This is the lower half of a 63 g folding quadcopter's star frame; it carries the cell and four motor pods and hides their 0.6 mm leads. Measured from the craft's centre and the ground, it meets the upper half at 16 mm height along the arms and 12.2 mm round the body, within a 120 mm square; on each diagonal a pod turns 53.8 mm out and 16 mm up, on 3.5 mm trunnions reaching 6.9 mm to both sides, from a 4.5° outward lean through 88° inward, and must hold upright against 24 N·mm by lobes 5.25 mm from the arm's middle, while its upright stop face stands 48.7 mm out. A 36 × 25 × 7 mm cell enters from below, near the centre, behind a removable door; the front takes a camera bezel 8.6 mm wide, 13.6 mm up, and each waist two lamp windows 6.2 mm high, centred at 16 mm. Sixteen 1.4 mm screws with 2.7 mm heads come up from below. Twelve hold the upper half: on each arm one 72.6 mm out, and two 46.8 mm out and 9.45 mm to either side of the arm's middle. Four hold the top cover, 11 mm along and 19.3 mm across the front right arm, both ways from the centre. The upper half's eight locating pins, 1.2 mm thick and 1.4 mm long, stand 58.2 mm out and 6.6 mm to either side. We need 100,000 a year.

The pods need bearings, stops and a catch, and separate parts for these would come in fours and eights. I mould them all into one ABS piece.

The joint with the upper half lies at the hinge axis, so the 3.6 mm bearing seats are half-round notches that open upward. The light slots are open notches too, and neither needs a slide.

A ledge on each rail ends 48.7 mm out, where it stops the upright pod; its top stops the folded one. Beside it stands a leaf 3.3 mm wide, about 1 mm thick and 7.4 mm high. Its bump reaches 0.4 mm into the path of the pod's lobe and has 30° flanks, so the pod clicks past by hand. I estimate that a pair holds 27 N·mm, to be tested. The root, where the leaf bends, has a 0.4 mm blend.

The rails are hollow from hinge to body for the leads, and pegs at the waists keep these in line. The pegs stand 1 mm apart and don't grip a 0.6 mm lead, so a dab of glue must hold the leads down while the frame is closed. The floor is open under the cell.

The model, in CadQuery:

```python
"""Lower frame.

The origin lies on the ground under the craft's centre, with z up. x runs along the front right arm,
so the sides of the 120 mm square lie at 45 degrees to x and y.
On an arm, r runs outward and t across; at a waist, v runs outward and u across.
"""

import math
import cadquery as cq

WALL = 0.9
DRAFT = 1.5  # textured outer faces
RIB_DRAFT = 0.6
ROOT_ROUND = 0.3  # inside corners
ARM_ANGLE = 45
SEAM = 16  # between the halves, along the rails; the pod hinges lie in it
BODY_SEAM = 12.2  # round the body the seam steps down to here
RAIL = [
    ((31.8, 25.6), (19.0, 17.5), 22.6, 0.4, 23.1, 0.6, 22.0, 11.5, 1.5, 9.8),
    ((31.8, 22.4), (20.0, 15.6), 23.1, 0.3, 23.5, 0.6, 22.0, 10.2, 0.8, 9.8),
    ((31.8, 20.4), (22.5, 14.4), 22.6, 0.3, 23.5, 2.3, 22.0, 10.6, 0.9, 9.8),
    ((37.9, 14.1), (36.0, 10.0), 20.8, 2.1, 23.2, 2.0, 19.8, 12.1, 1.6, 10.5),
    ((45.5, 11.8), (44.5, 7.2), 20.2, 1.7, 21.8, 1.2, 18.5, 12.0, 1.1, 10.9),
    ((48.5, 10.9), (47.3, 5.5), 19.8, 1.6, 21.2, 0.9, 19.3, 12.0, 1.0, 11.0),
    ((56.0, 8.65), (55.4, 5.5), 19.1, 1.0, 19.9, 0.3, 19.4, 12.0, 0.8, 11.2),
    ((62.5, 6.7), (62.0, 4.8), 18.2, 0.5, 18.8, 0.3, 18.4, 12.0, 0.6, 11.4),
    ((68.5, 4.9), (68.0, 3.2), 17.5, 0.4, 17.9, 0.2, 17.6, 12.0, 0.5, 11.6),
    ((75.1, 1.3), (70.4, 1.2), 16.9, 0.3, 17.3, 0.2, 17.1, 12.6, 0.4, 12.3),
]
HOLLOW_ROWS, CHANNEL_END = 7, 55.3  # the rails are wire channels as far as the hinge
RAIL_ROOF, RAIL_WALL = 1.05, 1.0
WAIST_V = sum(RAIL[0][0]) / math.sqrt(2)
BELLY = 6.8
BODY = [(BELLY, 23.2, 27.9), (7.4, 23.8, 28.5), (9.4, 23.85, 28.55), (9.7, 24.15, 28.85), (SEAM, 24.3, 29.0)]
DECK_TOP = 15.8
DECK_T = 1.0
DECK_UNDER = DECK_TOP - DECK_T
BODY_ROOM = [(BELLY + WALL, 22.9, 27.6), (BODY_SEAM, 23.0, 28.0), (DECK_UNDER, 22.95, 27.95)]
DECK_EDGE = (30.5, 39.3)
LIGHT_SLOTS = [(10.7, 12.5, 5.6), (14.0, 15.8, 5.1), (17.2, 18.7, 4.3), (20.1, 21.6, 3.6)]  # u from, u to, height
GLINT_WIDE, GLINT_DEEP = 0.9, 0.8  # the notch in each rail's inner face, where the seam steps down
FORK, FORK_D = [(7.0, 32.3), (8.0, 30.3)], 1.2  # (u, v): two pegs on each side of a waist guide the leads
RAIL_PIN, PIN_D = (58.2, 6.6), 1.2  # (r, t)
PIN_LONG, PIN_PLAY = 1.4, 0.2
CLEAR_D = 1.6
WELL_D = 2.9
ARM_SCREW, ARM_SCREW_Z, ARM_BOSS_D = (46.8, 9.45), 12.2, 2.7  # in both rails, beside the hinge; the leads pass inside its boss
TIP_SCREW_R, TIP_SCREW_Z, TIP_BOSS_D = 72.6, 12.7, 2.5
BODY_SCREW, BODY_SCREW_Z = (11, 19.3), 13.8
HINGE_R = 53.8
LEAN = 4.5  # the upright pods stand this far past centre, outward
FOLD = 88
TRUNNION_D = 3.5
TRUNNION_PLAY = 0.1
TRUNNION_END = 6.9  # the one on +t is hollow
COLLAR_D, COLLAR_END = 5, 5.4
STOP_R, STOP_FROM, STOP_T, STOP_Z, STOP_SLOPE = 48.7, 45.9, 3.5, (11.0, 13.3), 14
DETENT_R, DETENT_ANGLE = 5.0, 30  # the bump's place about the hinge, above inboard level
DETENT_LIFT = 0.4
DETENT_RAMP = 30  # of the ramps and the bump's cone, from the lobe's face
BUMP_D, BUMP_TIP_D = 1.5, 0.7
LOBE_T = 5.25
BUMP_TIP_T = LOBE_T - DETENT_LIFT
LEAF_R, LEAF_T, LEAF_Z, LEAF_SLIT = (47.0, 50.3), (5.6, 6.6), (11.9, 19.3), 0.8
LEAF_SUNK = 0.5  # its root goes on into the floor
LEAF_ROUND, LEAF_CORNER = 0.4, 0.3  # at its root, and up its corners
POD_RIBS = (5.0, 4.3, 1.5)  # half length, half width and corner cut of the ribbed section
POD_SHOULDER, POD_TOP = 23.5, 24.4
PIP_D, PIP_H, PIP_AT = 1.2, 0.3, (40, 10.6)  # a pip on each anticlockwise blade, and (r, t) under the arms that take them
LENS_Z = 13.6
BEZEL_HALF, BEZEL_PLAY = 4.3, 0.15
CASE_HALF, CASE_BACK = 3.45, -4.0  # behind the waist's wall the case ends level with the deck, under the folded blades
CELL = (36, 25, 7)
CELL_AT = (0.7, -1)
CELL_PLAY = 0.5
BAY_A, BAY_HALF = (CELL_AT[0] - CELL[0] / 2 - CELL_PLAY, 20.4), 16.4
DOOR_PLAY = 0.2
LATCH_WIDE = 6
LATCH_T = 1.0
LATCH_GAP = 1.5
LATCH_EDGE = BAY_A[0] - 2 * LATCH_T - LATCH_GAP - 2 * DOOR_PLAY  # of the floor, on which the barb lies


def spun(point, angle):
    """A point in plan, turned about the centre."""
    (x, y), a = point, math.radians(angle)
    return x * math.cos(a) - y * math.sin(a), x * math.sin(a) + y * math.cos(a)


ARMS = [cq.Location((0, 0, 0), (0, 0, 1), 90 * k) for k in range(4)]  # in the frame's own axes
WAISTS = [cq.Location((0, 0, 0), (0, 0, 1), 90 * k - ARM_ANGLE) for k in range(4)]  # the first is the front
HINGE = cq.Location((HINGE_R, 0, SEAM), (0, 1, 0), LEAN)
BOTH = (1, -1)
BODY_SCREWS = [cq.Location((i * BODY_SCREW[0], j * BODY_SCREW[1], 0)) for i in BOTH for j in BOTH]
ARM_SCREWS = [arm * cq.Location((ARM_SCREW[0], side * ARM_SCREW[1], 0)) for arm in ARMS for side in BOTH]
TIP_SCREWS = [arm * cq.Location((TIP_SCREW_R, 0, 0)) for arm in ARMS]
RAIL_PINS = [arm * cq.Location((RAIL_PIN[0], side * RAIL_PIN[1], 0)) for arm in ARMS for side in BOTH]
BUMP_AT = (HINGE_R - DETENT_R * math.cos(math.radians(DETENT_ANGLE)), SEAM + DETENT_R * math.sin(math.radians(DETENT_ANGLE)))


def placed(places, *shapes):
    """Copies of the shapes at each of the places."""
    return cq.Workplane("XY").newObject([shape.moved(place) for place in places for shape in shapes])


def faceted(sections, ring=False):
    """A solid with flat facets through sections that have the same number of corners."""
    sections = [[cq.Vector(*p) for p in s] for s in sections]
    facets = [] if ring else [sections[0], sections[-1]]
    for one, two in zip(sections, sections[1:] + sections[:1] * ring):
        for a, b, c, d in zip(one, one[1:] + one[:1], two[1:] + two[:1], two):
            if abs((b - a).cross(c - a).normalized().dot(d - a)) < 1e-8:
                facets.append([a, b, c, d])
            else:
                facets += [[a, b, c], [a, c, d]] if (c - a).Length < (d - b).Length else [[a, b, d], [b, c, d]]
    faces = [cq.Face.makeFromWires(cq.Wire.makePolygon(f, close=True)) for f in facets]
    return cq.Solid.makeSolid(cq.Shell.makeShell(faces)).fix().clean()


def cut_square(z, x, y, cut):
    """The corners of a rectangle, x and y from its middle, with its corners cut."""
    return [(x, cut - y, z), (x, y - cut, z), (x - cut, y, z), (cut - x, y, z), (-x, y - cut, z), (-x, cut - y, z), (cut - x, -y, z), (x - cut, -y, z)]


def tier(z, flat, corner):
    return cut_square(z, flat, flat, 2 * flat - corner * math.sqrt(2))


def tiers(rows):
    return faceted([tier(*row) for row in rows])


def lean_in(height, angle=RIB_DRAFT):
    return abs(height) * math.tan(math.radians(angle))


def rib(x0, x1, y0, y1, root, tip, angle=RIB_DRAFT):
    """A drafted block that stands or hangs from z = root."""
    ends = [(root, 0), (tip, lean_in(tip - root, angle))]
    return faceted([[(x0 + d, y0 + d, z), (x1 - d, y0 + d, z), (x1 - d, y1 - d, z), (x0 + d, y1 - d, z)] for z, d in ends])


def boss(diameter, root, tip):
    """A drafted round post of that diameter at its tip."""
    return cq.Solid.makeCone(diameter / 2 + lean_in(tip - root), diameter / 2, abs(tip - root),
                             cq.Vector(0, 0, root), cq.Vector(0, 0, math.copysign(1, tip - root)))


def bore(diameter, top, depth):
    """A round hole that goes down from z = top."""
    return cq.Solid.makeCylinder(diameter / 2, depth, cq.Vector(0, 0, top), cq.Vector(0, 0, -1))


def post(diameter, root, tip):
    """A standing boss that is blended into the floor."""
    foot, middle = diameter / 2 + lean_in(tip - root), ROOT_ROUND * (1 - math.sqrt(0.5))
    return (
        cq.Workplane("XZ")
        .moveTo(0, root)
        .lineTo(0, tip)
        .lineTo(diameter / 2, tip)
        .lineTo(foot, root + ROOT_ROUND)
        .threePointArc((foot + middle, root + middle), (foot + ROOT_ROUND, root))
        .close()
        .revolve(360, (0, 0, 0), (0, 1, 0))
        .val()
    )


def hollow(rows):
    """A room in tiers, with the corners round its floor rounded."""
    return cq.Workplane(obj=tiers(rows)).edges("<Z").fillet(ROOT_ROUND)


def both_rails(shape):
    """A feature on an arm's +t side, and its mirror image on the other."""
    return [shape, shape.mirror("XZ")]


def star(octant):
    """One rail's edge, mirrored and repeated round the four arms."""
    arm = [(r, -t) for r, t in octant] + octant[::-1]
    return [cq.Vector(*spun(p, 90 * k), 0) for k in range(4) for p in arm]


def inset(line, i, depth, z):
    """Corner i of a closed line whose sides have moved in by depth."""
    a, b = (line[i] - line[i - 1]).normalized(), (line[(i + 1) % len(line)] - line[i]).normalized()
    p = line[i] + cq.Vector(0, 0, 1).cross(a + b) * (depth / (1 + a.dot(b)))
    return p.x, p.y, z


def rail_sections():
    """The sections of all eight rails, outside and inside."""
    outer, inner = star([row[0] for row in RAIL]), star([row[1] for row in RAIL])
    skins, rooms = [], []
    for i, (_, _, crease, ridge_out, top, ridge_in, inner_crease, low, keel, under) in enumerate((RAIL + RAIL[::-1]) * 4):
        def outside(z, wall=0.0):
            return inset(outer, i, wall + lean_in(z - SEAM, DRAFT), z)

        def inside(z, wall=0.0):
            return inset(inner, i, -wall - lean_in(z - SEAM, DRAFT), z)

        ridge = inset(outer, i, ridge_out, top), inset(inner, i, -ridge_in, top)
        gable = (cq.Vector(*ridge[0]) + cq.Vector(*ridge[1])) * 0.5 - cq.Vector(0, 0, RAIL_ROOF)
        skins.append([inset(outer, i, keel, under), outside(low), outside(SEAM), outside(crease), *ridge, inside(inner_crease), inside(SEAM), inside(under)])
        floor = under + WALL
        rooms.append([outside(floor, RAIL_WALL + ROOT_ROUND), outside(floor + ROOT_ROUND, RAIL_WALL), outside(SEAM, RAIL_WALL), outside(crease - 0.7, RAIL_WALL), gable.toTuple(),
                      inside(inner_crease - 0.9, WALL), inside(SEAM, WALL), inside(floor + ROOT_ROUND, WALL), inside(floor, WALL + ROOT_ROUND)])
    return skins, rooms


def frame_skin():
    """The outside of the rails and the body as one solid."""
    return cq.Workplane(obj=faceted(rail_sections()[0], ring=True)).union(tiers(BODY))


def cut_at(a, b, axis):
    """Where the line through a and b reaches the end of the wire channel."""
    return tuple(p + (q - p) * (CHANNEL_END - a[axis]) / (b[axis] - a[axis]) for p, q in zip(a, b))


def arm_boss():
    """The column round a rail's screw, tied to the outer wall, on the cap of its head's well."""
    r, t = ARM_SCREW
    at = cq.Location((r, t, 0))
    column = [boss(ARM_BOSS_D, root, SEAM).moved(at) for root in (BELLY + 3, RAIL[4][4] + 1)]
    tie = [rib(r - ARM_BOSS_D / 2 + 0.2, r + ARM_BOSS_D / 2 - 0.2, t, t + 3, root, SEAM) for root in (BELLY + 3, RAIL[4][4] + 1)]
    return boss(WELL_D + 1.3, BELLY + 3, ARM_SCREW_Z + WALL).moved(at).fuse(*column, *tie)


def frame_room():
    """The wire channels in the rails and the room in the body."""
    waist = 2 * len(RAIL)
    sections = rail_sections()[1][waist - HOLLOW_ROWS:waist + HOLLOW_ROWS]
    first, last = ([cut_at(a, b, axis) for a, b in zip(*pair)] for pair, axis in ((sections[:2], 0), (sections[-2:], 1)))
    channel = faceted([first, *sections[1:-1], last])
    pad = rib(LEAF_R[1], HINGE_R + TRUNNION_D, COLLAR_END, TRUNNION_END, BELLY, 25, 0)  # the bearing's pad
    return (
        hollow(BODY_ROOM)
        .union(placed(ARMS, channel))
        .cut(placed(ARMS, *both_rails(arm_boss())))
        .cut(placed(ARMS, *both_rails(pad)))
    )


def above_seam():
    """All that belongs to the upper half."""
    return (
        cq.Workplane("XY", origin=(0, 0, SEAM))
        .box(160, 160, 20, centered=(True, True, False))
        .union(tiers([(BODY_SEAM, *DECK_EDGE), (SEAM, *DECK_EDGE)]))
    )


def pod_ribs():
    """The ribbed section of a pod."""
    long, wide, cut = POD_RIBS
    taper = lean_in(POD_SHOULDER)
    return faceted([cut_square(0, long, wide, cut), cut_square(POD_SHOULDER, long - taper, wide - taper, cut - taper / 2),
                    cut_square(POD_TOP, long - 0.9, wide - 0.9, cut - 0.4)])


def stop_ledges():
    """Both stop ledges of an arm, on which the folded pod lies."""
    folded = pod_ribs().moved(HINGE * cq.Location((0, 0, 0), (0, 1, 0), -FOLD))
    (r0, t0), (r1, t1) = RAIL[4][1], RAIL[5][1]
    root, (low, high) = t1 + WALL / 2, STOP_Z
    plan = [(STOP_R, STOP_T), (STOP_R, root), (r1, root), (r0 - 1, t0 + WALL), (STOP_FROM, STOP_T)]
    underside = (
        cq.Workplane("YZ")
        .polyline([(root, low), (0, low + lean_in(root, STOP_SLOPE)), (0, BELLY)])
        .close()
        .extrude(HINGE_R)
    )
    ledge = (
        cq.Workplane("XY", origin=(0, 0, low))
        .polyline(plan)
        .close()
        .extrude(high - low)
        .cut(underside)
        .cut(folded)
    )
    return both_rails(ledge.val())


def hinge_seats():
    """Both plain bearings of a pod, half in each frame half."""
    return [cq.Solid.makeCylinder((TRUNNION_D + TRUNNION_PLAY) / 2, TRUNNION_END + 0.2 - COLLAR_D,
                                  cq.Vector(HINGE_R, way * COLLAR_D, SEAM), cq.Vector(0, way, 0))
            for way in BOTH]


def light_face(u, depth):
    """The point at u that lies depth behind the outer face of the rail, at the light slots."""
    edge = [cq.Vector(*spun(row[0], ARM_ANGLE), 0) for row in RAIL[2:5]]
    a, b = edge[:2] if u < edge[1].x else edge[1:]
    way = (b - a).normalized()
    return u, a.y + (u - a.x) * way.y / way.x - depth / way.x


def light_slots():
    """The eight slots of one waist."""
    slots = [rib(u0, u1, light_face(u0, WALL + 0.4)[1], light_face(u1, -0.5)[1], SEAM - high / 2, SEAM + high / 2, 0) for u0, u1, high in LIGHT_SLOTS]
    return slots + [slot.mirror("YZ") for slot in slots]


def bezel_notch():
    half = BEZEL_HALF + BEZEL_PLAY
    return rib(-half, half, WAIST_V + CASE_BACK - BEZEL_PLAY, WAIST_V + 2, BELLY + 2, LENS_Z + CASE_HALF + BEZEL_PLAY, 0)


def detent_leaf():
    """A leaf that stands on the rail's floor, with the bump that clicks past the pod's lobe. It is drawn as moulded: its preload into the ramp."""
    (r0, r1), (t0, t1), (root, tip) = LEAF_R, LEAF_T, LEAF_Z
    foot, middle, reach = root - LEAF_SUNK, (t0 + t1) / 2, LEAF_ROUND + 0.1
    ends = [(foot, 0), (tip, lean_in(tip - foot))]
    leaf = (
        cq.Workplane(obj=rib(r0, r1, t0, t1, foot, tip))
        .edges("not #Z")
        .filter(lambda e: e.Center().x < STOP_R or e.Center().y > middle)
        .fillet(LEAF_CORNER)
        .union(rib(r0 - reach, r1 + reach, t0 - reach, t1 + reach, root, foot, 0))  # the floor, into which it is blended
    )
    floor_face = leaf.faces("|Z").filter(lambda f: len(f.innerWires()) > 0).val()
    leaf = leaf.newObject(floor_face.innerWires()[0].Edges()).fillet(LEAF_ROUND)
    # Beyond the ledge the floor ends at the rail's inner face.
    leaf = leaf.cut(rib(STOP_R, r1 + reach, t0 - reach, RAIL[5][1][1] + lean_in(SEAM - foot, DRAFT), foot, tip, 0))
    # Over the ledge its face leans back, for the core; under the bump it leans forward, for the cavity.
    leaf = leaf.union(faceted([[(STOP_R, t0 - d, z), (r1 - d, t0 - d, z), (r1 - d, middle, z), (STOP_R, middle, z)] for z, d in ends]))
    long, flank = t0 - BUMP_TIP_T, (BUMP_D - BUMP_TIP_D) / 2
    bump = (
        cq.Workplane("XY", origin=(BUMP_AT[0], t0, BUMP_AT[1]))
        .polyline([(0, 0), (BUMP_D / 2, 0), (BUMP_D / 2, lean_in(flank, DETENT_RAMP) - long), (BUMP_TIP_D / 2, -long), (0, -long)])
        .close()
        .revolve(360, (0, 0, 0), (0, 1, 0))
    )
    return leaf.union(bump).val()


def screw_wells():
    """The recesses under the lower half in which the screw heads lie."""
    return (
        placed(ARM_SCREWS, boss(WELL_D, BELLY + 3, ARM_SCREW_Z))
        .add(placed(TIP_SCREWS, boss(WELL_D, BELLY + 3, TIP_SCREW_Z)))
        .add(placed(BODY_SCREWS, boss(WELL_D, BELLY, BODY_SCREW_Z)))
    )


def pip(root, tip):
    """The dot that pairs the anticlockwise propellers with their arms."""
    return cq.Solid.makeCone(PIP_D / 2, PIP_D / 2 - 0.2, abs(tip - root), cq.Vector(0, 0, root), cq.Vector(0, 0, math.copysign(1, tip - root)))


floor, latch_half = BELLY + WALL, LATCH_WIDE / 2 + 2 * DOOR_PLAY
lower = frame_skin().cut(above_seam()).cut(frame_room())
lower = lower.union(placed(BODY_SCREWS, post(WELL_D + 1.7, floor, DECK_UNDER)))
forks = [waist * cq.Location((side * u, v, 0)) for waist in WAISTS for u, v in FORK for side in BOTH]
lower = lower.union(placed(forks, boss(FORK_D, RAIL[1][-1] + WALL / 2, DECK_UNDER - 0.2)))
lower = lower.cut(placed(WAISTS, *light_slots()))

# the bay: its opening, the notch for the door's latch, and a wall for the cell's end on each side of that
lower = lower.cut(rib(*BAY_A, -BAY_HALF, BAY_HALF, BELLY, floor, 0))
lower = lower.cut(rib(LATCH_EDGE, BAY_A[0], -latch_half, latch_half, BELLY, floor, 0))
for b in (-9, 8):
    lower = lower.union(rib(BAY_A[0] - WALL, BAY_A[0], b - 2, b + 2, floor, 11))
lower = lower.cut(bezel_notch().moved(WAISTS[0]))

lower = lower.cut(screw_wells())
lower = lower.cut(placed(TIP_SCREWS, boss(TIP_BOSS_D + PIN_PLAY, SEAM, TIP_SCREW_Z + WALL)))
lower = lower.cut(placed(ARM_SCREWS, boss(CLEAR_D, SEAM, ARM_SCREW_Z)))
lower = lower.cut(placed(TIP_SCREWS, bore(CLEAR_D, SEAM, SEAM - ARM_SCREW_Z)))
lower = lower.cut(placed(BODY_SCREWS, bore(CLEAR_D, DECK_UNDER, SEAM - ARM_SCREW_Z)))

slit = rib(LEAF_R[0] - LEAF_SLIT, LEAF_R[1] + LEAF_SLIT, BUMP_TIP_T, LEAF_T[1] + LEAF_SLIT, LEAF_Z[0], SEAM, -RIB_DRAFT)
glint = rib(DECK_EDGE[0], DECK_EDGE[0] + GLINT_WIDE, RAIL[3][1][1], RAIL[2][1][1], SEAM - GLINT_DEEP, SEAM, 0)
lower = lower.cut(placed(ARMS, *hinge_seats()))
lower = lower.union(placed(ARMS, *stop_ledges()))
lower = lower.cut(placed(ARMS, *both_rails(slit)))
lower = lower.union(placed(ARMS, *both_rails(detent_leaf())))
lower = lower.cut(placed(ARMS, *both_rails(glint)))

lower = lower.cut(placed(RAIL_PINS, bore(PIN_D + PIN_PLAY, SEAM, PIN_LONG + 0.4)))
pips = [arm * cq.Location((*PIP_AT, 0)) for arm in ARMS[0::2]]
lower = lower.union(placed(pips, pip(RAIL[4][-1], RAIL[3][-1] - PIP_H / 2)))

result = lower
```
